This fork stands on a robot's neck and carries its 0.9 kg nodding head. Millimetres from the nod axis: x along it, y rearward, z up.

- Neck shaft: top at z=−21, centred on y=10; 17 mm spigot, four M3 threads on a 24 circle at 45°.
- Neck cover below: small screws at (±18.5,10).
- Head's frame: x −23.7 to 22.5; enters from the front.
- Clutch hub at +x: 21.9 journal turns in the fork; its flange bears at x=28, and the servo's horn reaches x=26.
- Idler pin at −x: 7.96 spigot, flange at x=−28, M3 studs at y ±9.
- Stop sleeve on the head at −x: 8 across, radius 26, 45° above the rear when level. The head nods 20° down, 25° up, and must stop 2° beyond.
- Ball plunger: M8, along y at x=37, z=0, pressing the hub forward from behind with up to 60.5 N; its ball sits in a notch of the hub, 18 mm from the axis, and holds it against up to 0.76 N m; its nut's shank is 10.5.
- 200 yearly.

Both pivots have to lie on one line, though they sit in two separate cheeks. I bend the fork from one piece of 2 mm 5052 sheet, then ream the 8 mm and 22 mm bores through both cheeks in one jig, so the bends' errors drop out.

The cheeks stand 52 mm apart inside. That leaves the head's frame room to enter and puts the horn flush with the right cheek's inner face. The left cheek fans out to take a curved slot, 8.6 mm wide, whose ends stop the head.

The plunger needs a support behind the hub, so the right cheek's rear edge is bent outward into a bracket 20 mm wide. Its 60.5 N acts about 10 mm from the cheek's middle: 605 N mm on a section of 13.3 mm³ gives 45 MPa. Holding 0.76 N m at 18 mm, the ball also pushes the plunger up or down with 42 N, 10 mm ahead of the bracket's middle: 420 N mm of twist, or about 17 MPa of shear. Together that makes about 54 MPa, well below the sheet's yield of about 190 MPa. The nut's 10.5 mm hole starts only 1.75 mm from the bend, which would pull it out of round, so I cut it after bending.

The base has a 17.2 mm hole that centres it on the shaft's spigot, and holes for six screws. The 22 mm bore is chamfered outside to clear the root of the hub's journal.

The model, in build123d:

```python
"""Yoke. Open upward: the right cheek takes the clutch, the left the idler pin and the stop's slot. Origin on the tilt axis."""

import math
from build123d import *

ADD = Mode.ADD
CUT = Mode.SUBTRACT
TILT_DOWN = 20
TILT_UP = 25
TILT_OVERRUN = 2
PIVOT_Z, PIVOT_AHEAD = 209, 10  # the tilt axis lies ahead of the pan axis, so that the chin clears the chest
PLAY = 0.3
CLEAR_M2 = 2.4
CLEAR_M3 = 3.4
SHEET, BEND_R = 2, 2
SHAFT_PCD = 24
SHAFT_PILOT = 17
SHAFT_TOP = 188
YOKE_IN, YOKE_Y, YOKE_FAN = 26, (-15, 24), 35  # the left cheek fans out round the stop's slot
YOKE_Z = SHAFT_TOP - PIVOT_Z
SLEEVE_SCREWS = [(18.5, PIVOT_AHEAD), (-18.5, PIVOT_AHEAD)]
YOKE_BORE = 8
CLUTCH_SEAT = 22
IDLER_STUDS = [(9, 0), (-9, 0)]
TILT_STOP_R = 26
TILT_STOP_ANGLE = 45
TILT_STOP_D = 8
CLUTCH_LEAD = 0.4
PLUNGER_X, PLUNGER_NUT = 37, (10.5, 12.7, 5.5)  # shank, body and height of the self-clinching M8 nut
BRACKET_Y, BRACKET_W = 27, 20  # the right cheek's rear edge is bent outward to carry it


def level(z):
    return Plane.XY.offset(z)


def front(y):
    """Seen from the front: x across, z up."""
    return Plane.XZ.offset(-y)


def side(x):
    """Seen from the right: y across, z up."""
    return Plane.YZ.offset(x)


PLANES = {"x": side, "y": front, "z": level}


def polar(r, angle):
    return r * math.cos(math.radians(angle)), r * math.sin(math.radians(angle))


def circle_of(pcd, count=4, start=45):
    return [polar(pcd / 2, start + 360 * k / count) for k in range(count)]


def shifted(points, by):
    return [(u + by[0], v + by[1]) for u, v in points]


def rounds(axis, points, d, start, end, mode=ADD):
    """Round bosses, or holes, along x, y or z from start to end."""
    with Locations(*[PLANES[axis]((start + end) / 2) * Pos(*p) for p in points]):
        Cylinder(d / 2, abs(end - start), mode=mode)


def prism(outline, y0, y1, mode=ADD):
    """An outline seen from the front, from y0 back to y1."""
    extrude(front(y0) * outline, amount=y1 - y0, dir=(0, 1, 0), mode=mode)


def bent_section(*corners, t=SHEET):
    """A strip through these mid-thickness corners, bent at each."""
    with BuildSketch(mode=Mode.PRIVATE) as section:
        with BuildLine() as path:
            FilletPolyline(*corners, radius=BEND_R + t / 2)
        trace(path.line, line_width=t)
    return section.sketch


x, base, outer, (ahead, behind) = YOKE_IN + SHEET / 2, YOKE_Z + SHEET / 2, YOKE_IN + SHEET, YOKE_Y
knee = YOKE_Z + 2 * SHEET + BEND_R
web, half = BRACKET_Y + SHEET / 2, BRACKET_W / 2
cheeks = {1: [((behind, half), 0), ((-ahead - 3, -ahead), 10), ((ahead, -ahead), 10)],
          -1: [((YOKE_FAN, knee + YOKE_FAN - behind), 6), ((YOKE_FAN, YOKE_FAN), 30), ((-2, YOKE_FAN), 6), ((ahead, 8), 10)]}
overrun = TILT_OVERRUN - math.degrees(PLAY / TILT_STOP_R)
with BuildPart() as yoke:
    prism(bent_section((-x, knee), (-x, base), (x, base), (x, knee)), *YOKE_Y)
    for s, corners in cheeks.items():
        with BuildSketch(side(s * x)) as cheek:
            Polygon((ahead, knee), (behind, knee), *[p for p, _ in corners], align=None)
            for p, r in corners:
                if r:
                    fillet(cheek.vertices().sort_by_distance(p)[0], r)
        extrude(amount=SHEET / 2, both=True)
    extrude(bent_section((x, behind), (x, web), (PLUNGER_X + half, web)), amount=half, both=True)
    fillet(yoke.edges().filter_by(Axis.Y).group_by(Axis.X)[-1], 4)
    rounds("y", [(PLUNGER_X, 0)], PLUNGER_NUT[0], BRACKET_Y, BRACKET_Y + SHEET, CUT)
    with BuildSketch(side(-outer)):
        with BuildLine() as swing:
            CenterArc((0, 0), TILT_STOP_R, TILT_STOP_ANGLE - TILT_UP - overrun, TILT_UP + TILT_DOWN + 2 * overrun)
        SlotArc(swing.edge(), TILT_STOP_D + 2 * PLAY)
    extrude(amount=SHEET, mode=CUT)
    for points, d in (([(0, 0)], YOKE_BORE), (IDLER_STUDS, 3)):
        rounds("x", points, d, -outer, -YOKE_IN, CUT)
    rounds("x", [(0, 0)], CLUTCH_SEAT, YOKE_IN, outer, CUT)
    chamfer(yoke.edges().filter_by(lambda e: e.is_closed).filter_by_position(Axis.X, outer, outer), CLUTCH_LEAD)
    for points, d in (([(0, PIVOT_AHEAD)], SHAFT_PILOT + 0.2), (shifted(circle_of(SHAFT_PCD), (0, PIVOT_AHEAD)), CLEAR_M3), (SLEEVE_SCREWS, CLEAR_M2 + 0.1)):
        rounds("z", points, d, YOKE_Z, YOKE_Z + SHEET, CUT)

result = yoke.part
```
